Needed: the pipe that takes refrigerant vapour from a chiller's evaporator to the accumulator, a small vessel that holds back liquid. 1,500 a year. Positions in mm: x right, y back, z up.
- Evaporator outlet: socket mouth at (5, 453, 431), opening towards -x.
- Accumulator inlet: socket mouth at (-22, 553, 428), opening upwards.
- Sockets of 9.7 bore, 8 deep, torch brazed.
- Valves and wiring stand below the path: stay above z = 420 from y = 485 to 520, foam included. The cabinet's cover is at z = 480.
- 6 of foam all round; a clip-on sensor for 9.5 pipe, 14 long with a clip 4 wide, on a straight length.
- About 9 g/s of R404A vapour at 25 kg/m³. It must carry the compressor's oil along.

The accumulator's mouth is 3 mm lower than the evaporator's outlet and faces up, so the pipe has to climb before it can come down into it. A level run with a separate riser would need a third bend. I slope the middle leg instead, 27 mm up over 100 mm, and two bends are enough.

The pipe is soft copper, 9.52 × 0.7 mm. Its 8.1 mm bore gives 0.009 / 25 / 0.0000518 = 7 m/s, brisk enough to drag oil along.

Both bends have a 19 mm radius. The ends keep 16 and 13 mm straight, of which 8 mm goes into each socket. The sloping leg has about 60 mm of straight pipe for the sensor. With its foam the pipe passes above the valves and under the cover.

The model, in build123d:

```python
"""Suction line."""

from build123d import *

Z = Vector(0, 0, 1)
CUT = Mode.SUBTRACT
BOTH = (-1, 1)
TUBE = 9.52
TUBE_WALL = 0.7
LAP = 8
ACCUMULATOR = Vector(-22, 553, 302)
ACCUMULATOR_L = 126
EVAPORATOR = Vector(30, 433, 371)
EVAPORATOR_PORTS = (40, 120)
EVAPORATOR_STUB = 25
WATER_Y, GAS_Y = (EVAPORATOR.Y + s * EVAPORATOR_PORTS[0] / 2 for s in BOTH)
LOW_Z, HIGH_Z = (EVAPORATOR.Z + s * EVAPORATOR_PORTS[1] / 2 for s in BOTH)
GAS_X = EVAPORATOR.X - EVAPORATOR_STUB + LAP
SUCTION_R = 19
SUCTION_LINE = [(GAS_X, GAS_Y, HIGH_Z), Vector(ACCUMULATOR.X, GAS_Y, HIGH_Z), ACCUMULATOR + Z * (ACCUMULATOR_L + 30), ACCUMULATOR + Z * (ACCUMULATOR_L - LAP)]


def tube(path, d, bore):
    with BuildPart() as pipe:
        with BuildSketch(Plane(path @ 0, z_dir=path % 0)):
            Circle(d / 2)
            Circle(bore / 2, mode=CUT)
        sweep(path=path)
    return pipe.part


def route(points, r, short=0):
    """A centre line with rounded corners, which may stop short of its ends."""
    with BuildLine() as line:
        FilletPolyline(*points, radius=r) if len(points) > 2 else Line(*points)
    path = line.wire()
    return path.trim(short / path.length, 1 - short / path.length) if short else path


points = SUCTION_LINE
d = TUBE
r = SUCTION_R

result = tube(route(points, r), d, d - 2 * TUBE_WALL)
```
